A kettle's spout carries boiling water out at up to 0.2 litres a second and serves as the seat for a sprung cap that whistles. From the centre of the kettle's base, the mouth is centred 113 mm ahead and 115 mm up and faces outward at 37° above level; the vessel's wall there is an arc of 76 mm radius, struck from a point 19 mm ahead and 56.5 mm up and turned about the vertical axis, and it has a 20 mm port centred 5 mm below the spout's axis. The cap brings a flat disc of 27.8 mm that must rest on the lip all round with about 4 N, inside a socket with a bore of 30 mm; the joint to the vessel must be watertight and easy to wipe, for 30,000 kettles a year.

The lip has to be flat, and the 27.8 mm disc has to cover the bore all round, so the mouth is 28 mm outside with a bore of 26.4 mm. It is cut square and ground flat after drawing, which gives the disc a seat and leaves a square edge to shed the last drop. The 30 mm socket clears it by about 0.9 mm a side once enamelled.

I draw the spout in three stages from 0.8 mm low-carbon steel, the sort that can be welded to a steel vessel and enamelled with it. It widens by 5.5° a side toward the root, so it comes off the punch and reaches about 35 mm where it meets the wall, some 35 mm down the axis.

The root is trimmed to the vessel's curve and flares with a 2 mm radius. It covers the 20 mm port with room to spare, and the seam round it can be ground to a smooth blend that enamel will cover.

The model, in CadQuery:

```python
"""Spout. Its flared root stands on the body, and is ground to blend after welding.

The origin is the middle of the mouth, with Z out along the spout's axis and X up across it.
MOUTH gives that point from the centre of the kettle's base.
"""

from math import radians, sqrt, tan
import cadquery as cq

BODY_D, BODY_H = 190, 122
BELLY_R, BELLY_Z = 76, 56.5
BELLY_X = BODY_D / 2 - BELLY_R
WALL = 0.8
MOUTH, SPOUT_RISE = (-113, 0, 115), 37
MOUTH_D, SPOUT_TAPER, SPOUT_L = 28, 5.5, 48
ROOT_R = 2


def belly(inset=0):
    """The body's form, so far inside its outer skin."""
    r = BELLY_R - inset
    low, high = inset, BODY_H - inset
    low_x, high_x = [BELLY_X + sqrt(r**2 - (z - BELLY_Z) ** 2) for z in (low, high)]
    return (
        cq.Workplane("XZ")
        .moveTo(0, low)
        .lineTo(low_x, low)
        .threePointArc((BELLY_X + r, BELLY_Z), (high_x, high))
        .lineTo(0, high)
        .close()
        .revolve(360, (0, 0, 0), (0, 1, 0))
        .translate(-cq.Vector(MOUTH))
        .rotate((0, 0, 0), (0, 1, 0), 90 - SPOUT_RISE)
    )


def horn(inset=0):
    """The spout's form, blended into the body's, so far inside the outer skin."""
    flank = [(MOUTH_D / 2 - inset - z * tan(radians(SPOUT_TAPER)), z) for z in (-SPOUT_L, 0)]
    root = cq.selectors.BoxSelector(
        (-MOUTH_D, -MOUTH_D, -SPOUT_L), (MOUTH_D, MOUTH_D, -1), boundingbox=True
    )
    return (
        cq.Workplane("XZ")
        .polyline([(0, -SPOUT_L), *flank, (0, 0)])  # cut off square, it leaves a drip edge
        .close()
        .revolve(360, (0, 0, 0), (0, 1, 0))
        .union(belly(inset))
        .edges(root)
        .fillet(ROOT_R + inset)
    )


result = horn().cut(belly()).cut(horn(WALL))
```
